The steel tongue of a guard lock has to be carried on the back of a 5 mm aluminium door, in line with the door's handle, without further holes in the door. Measured from the handle's lower M6 screw, the upper one is 120 mm above, and the tongue is centred 33 mm below; its 3 mm foot has two holes for M4 screws, 24 mm apart on the same vertical line, and screw heads on the door frame pass 11 mm to one side of that line. If someone pulls the handle while the door is locked, the tongue may draw on the part with up to the lock's 1000 N, square to the door; 40 are needed a year.

No new holes in the door means that the handle's own screws must hold the tongue. A strip of S700MC behind the door does that: laser-cut, 20 × 183 mm, 6 mm thick, zinc-plated.

Two 6.6 mm holes take the handle's screws, and the strip spreads their pull over the aluminium. Below them are two M4 threads for the tongue. An 8 mm screw passes the 3 mm foot and ends 5 mm deep, short of the door. The width leaves about 1 mm to the screw heads on the frame.

**Why S700MC.** The tongue pulls 33 mm below the lower screw: 1000 N × 33 mm = 33 N m. Across that screw's hole the strip has 13.4 × 6²/6 = 80 mm³, so the stress is 410 MPa. Plain S235, with a yield of 235, would start to bend at about 570 N, and the brief asks for the lock's full 1000 N. S700MC, with a yield of 700 MPa, holds with a factor of 1.7 at the same 6 mm.

The part in FreeCAD (millimetres):

```python
"""Tongue plate. It lies under the handle's screws.

y points up, and y = 0 is 37 mm above the handle's lower screw; z = 0 is the face on the door.
"""

import FreeCAD as App
import Part
from FreeCAD import Vector

HANDLE_AT, HANDLE_PITCH = (207, 23), 120
LOCK_AT = (-70, -48)
TONGUE_PITCH = 24
TONGUE_PLATE_T = 6  # of S700MC; S235 would bend under the lock's full pull


def drill(shape, d, depth, places):
    return shape.cut([Part.makeCylinder(d / 2, depth, Vector(*p), Vector(0, 0, -1)) for p in places])


HANDLE_HOLES = [(HANDLE_AT[0], HANDLE_AT[1] + s * HANDLE_PITCH / 2) for s in (-1, 1)]
TONGUE_HOLES = [(0, s * TONGUE_PITCH / 2) for s in (-1, 1)]

low, high = LOCK_AT[0] - TONGUE_PITCH / 2 - 8, HANDLE_HOLES[1][1] + 10
plate = Part.makeBox(20, high - low, TONGUE_PLATE_T, Vector(-10, low, -TONGUE_PLATE_T))
corners = [e for e in plate.Edges if abs(e.CenterOfMass.z + TONGUE_PLATE_T / 2) < 1e-6]
plate = plate.makeFillet(3, corners)
plate = drill(plate, 6.6, TONGUE_PLATE_T, [(0, y, 0) for _, y in HANDLE_HOLES])
plate = drill(plate, 4, TONGUE_PLATE_T, [(0, LOCK_AT[0] + y, 0) for _, y in TONGUE_HOLES])  # M4

result = plate
Part.show(result)
```
